Two of these left-hand side plates go into each switchgear cabinet, 600 a year: one carries the free end of the right switch's shaft and the other the spring drive of the left switch, so the plate must suit both. From the shaft's axis, with y toward the earthed wall and z up, it holds a bush of 32 mm seat at 0, bolts by M10 to the wall at y 317, z -220 and -85, 28 mm inboard of its inner face, takes two cross members, welded on at the free end and held at the drive end by M8 bolts at y -48, z -205 ±18 and 125 ±18, takes M8 bolts for a barrier at y -59, z -145 and 67, and at the drive end carries a buffer bracket that stops up to 45 J in 11 mm, 27 mm inboard. A spring of up to 1730 N, 25 mm outside the outer face, pushes the shaft away from a 12 mm trunnion pin 280 mm off, 35° below the y axis, shared equally with a bridge on M8 bolts 58 mm to either side; a live 50 mm bar, centred 115 mm inboard, ends at y 131 to 137, z 160, with its corners rounded to a 24 mm radius, and needs 152 mm of air.

This plate closes the loop of the spring's force, from trunnion to shaft, and also carries the switch on the wall. I make it from 5 mm S235, laser-cut, with one edge folded inward as the foot. The bush's seat is reamed, since it takes a press fit.

The spring pushes 27.5 mm from the plate's mid-thickness, so it bends the plate with 1730 N x 27.5 mm = 48 N m. Across the three holes at the trunnion, 202 mm of steel remains, with a modulus of 840 mm³, and the stress is 57 MPa. The pin's half of the load presses its hole with 865 N / (12 x 5) mm² = 14 MPa. The buffers' blow, 45 J / 11 mm = 4.1 kN on average, is to be tested.

The foot is 190 mm high and takes both wall bolts. Above it the rear edge slopes forward to a narrow top that holds the upper cross member. A full rectangle would come too near the live bar's end; the slope keeps more than 155 mm.

The trunnion and bridge holes are in both plates, so one part serves either end.

CAD program (OpenSCAD, mm):

```openscad
// Left cheek.

$fn = 96;

SHEET = 3;  // 11 gauge
PIN_PLAY = 0.2;
CLEARANCE_8 = 9;  // holes by bolt or rivet
CLEARANCE_10 = 11;
WALL_Y = 650;
INNER_Y = WALL_Y - SHEET;
SHAFT_Y = 330;
SHAFT_Z = 665;
FRAME_Y = 260;
CHEEK_T = 5;
MEMBER_H = 80;
CHEEK_FOOT = 28;
CHEEK_BOLT_ZS = [445, 580];
BUSH_SEAT = 32;
BLADE_Z = 460;
PUFFER_Z = 790;
END_BARRIER_BOLTS = [for (z = [520, 732]) [FRAME_Y + 11, z]];
DEAD_CENTRE = -35;
ANCHOR_R = 280;
TRUNNION_PIN = 12;

function polar(radius, angle, centre = [0, 0]) = centre + radius * [cos(angle), sin(angle)];

SHAFT = [SHAFT_Y, SHAFT_Z];
ANCHOR = polar(ANCHOR_R, DEAD_CENTRE, SHAFT);
BRIDGE_HALF = 58;
BRIDGE_BOLTS = [for (turn = [-90, 90]) polar(BRIDGE_HALF, DEAD_CENTRE + turn, ANCHOR)];
MEMBER_BOLTS = [[22, -18], [22, 18]];

front = FRAME_Y - 3;
back = INNER_Y - 20;
top = 835;
crest_y = 300;
knee_y = 530;
knee_r = 30;
corner = 6;
flange = 45;
foot = INNER_Y - SHAFT_Y - CHEEK_T / 2;  // middle of the foot's thickness
low = BLADE_Z - MEMBER_H / 2;
high = CHEEK_BOLT_ZS[1] + 30;
shoulder = [390, 720];


module rounds(diameter, centres = [[0, 0]]) {
    for (centre = centres)
        translate(centre) circle(d = diameter);
}

// The plate's outline in (y, z), with rounded corners and knees.
module outline() {
    offset(r = corner) offset(r = -corner - knee_r) offset(delta = knee_r)
        polygon([
            [front, low], [back, low], [back, high], [knee_y, high],
            shoulder, [crest_y, top], [front, top]
        ]);
}

// The section of the folded foot in (x, y); its inside radius is the plate's thickness.
module folded() {
    centre = [-CHEEK_T, foot - 1.5 * CHEEK_T];
    step = 360 / $fn;
    polygon(concat(
        [[0, foot - flange], [CHEEK_T, foot - flange]],
        [for (a = [0 : step : 90]) polar(2 * CHEEK_T, a, centre)],
        [[-flange, foot + CHEEK_T / 2], [-flange, foot - CHEEK_T / 2]],
        [for (a = [0 : step : 90]) polar(CHEEK_T, 90 - a, centre)]
    ));
}

// A side plate of the switch, about the shaft; x = 0 is its inner face, and its foot bolts to the wall.
module right_cheek() {
    difference() {
        union() {
            rotate([90, 0, 90]) linear_extrude(CHEEK_T)
                difference() {
                    translate(-SHAFT) outline();
                    rounds(BUSH_SEAT);
                    translate(-SHAFT) {
                        rounds(CLEARANCE_8, concat(
                            BRIDGE_BOLTS,
                            END_BARRIER_BOLTS,
                            [for (z = [BLADE_Z, PUFFER_Z], bolt = MEMBER_BOLTS) [FRAME_Y, z] + bolt]
                        ));
                        rounds(TRUNNION_PIN + PIN_PLAY, [ANCHOR]);
                    }
                }
            translate([0, 0, low - SHAFT_Z])
                linear_extrude(high - low) folded();
        }
        translate([0, foot + CHEEK_T, 0]) rotate([90, 0, 0])
            linear_extrude(2 * CHEEK_T)
                rounds(CLEARANCE_10, [for (z = CHEEK_BOLT_ZS) [-CHEEK_FOOT, z - SHAFT_Z]]);
    }
}

mirror([1, 0, 0]) right_cheek();
```
